A belt squat machine has a foot plate on each side, and this short member carries the edge of one plate at the end the user faces. One part number should serve left and right.

Measure outward from the side face of the inner base member, a 50.8 mm square tube, which this part meets squarely. The side member, of the same tube, comes in at right angles with its centreline 302.1 mm out. The two end there in a flush corner, and the side member lies on the user's side of this part. All tops are level.

The 5 mm foot plate rests on top. One M8 countersunk screw holds it here, 132.5 mm out on the centreline. Allow for 3.7 kN from one foot anywhere along the part. Indoor use, with sweat. Yearly need: 2,000.

Level tops and a flush corner call for the neighbours' own section, so this is 50.8 mm square S355 tube with a 2.5 mm wall. One end is sawn square to butt on the inner member. The other is mitred at 45°, so the long face measures 327.5 mm and the short one 276.7 mm.

The mitre makes the piece handed, but turning it over gives the opposite hand. The 11 mm hole for the M8 rivet nut therefore goes through both walls, and whichever wall ends up on top has its hole.

The second hole costs little strength. With 3.7 kN at mid-span the moment is 3,700 x 302 / 4 = 279 N·m. The drilled section still has about 5,800 mm³, which gives 48 MPa against 355.

CAD program (FreeCAD, mm):

```python
"""Wing rail."""

from math import radians, tan

import FreeCAD as App
import Part
from FreeCAD import Vector

TUBE, WALL = 50.8, 2.5
SQUARE = (TUBE, TUBE, WALL, 5)
RIVET_NUT = {6: (9, 12), 8: (11, 12)}  # diameter and length as set
FRAME_W = 984
LATCH_SHAFT_L = 324
SIDE_Y = (FRAME_W - TUBE) / 2
UPRIGHT_Y = LATCH_SHAFT_L / 2 + WALL - TUBE / 2
WING_Y = UPRIGHT_Y + TUBE / 2
DECK_Y = 297


def rounded_bar(w, h, length, r):
    """A solid bar along x with its long edges rounded."""
    bar = Part.makeBox(length, w, h, Vector(0, -w / 2, -h / 2))
    long_edges = [e for e in bar.Edges if abs(e.tangentAt(e.FirstParameter).x) > 0.9]
    return bar.makeFillet(r, long_edges)


def box_tube(section, length, end=0):
    """A box tube along x; its far end is mitred about z."""
    w, h, wall, r = section
    outer = rounded_bar(w, h, length + w, r)
    bore = rounded_bar(w - 2 * wall, h - 2 * wall, length + w, r - wall)
    slant = w * tan(radians(end))
    outline = Part.makePolygon([
        Vector(length - slant, -w, -h),
        Vector(length + 2 * w, -w, -h),
        Vector(length + 2 * w, w, -h),
        Vector(length + slant, w, -h),
        Vector(length - slant, -w, -h),
    ])
    mitre = Part.Face(outline).extrude(Vector(0, 0, 2 * h))
    return outer.cut(bore).cut(mitre)


rivet_hole = Part.makeCylinder(
    RIVET_NUT[8][0] / 2, 2 * TUBE, Vector(DECK_Y - WING_Y, 0, -TUBE)
)

result = box_tube(SQUARE, SIDE_Y - WING_Y, 45).cut(rivet_hole)
Part.show(result)
```
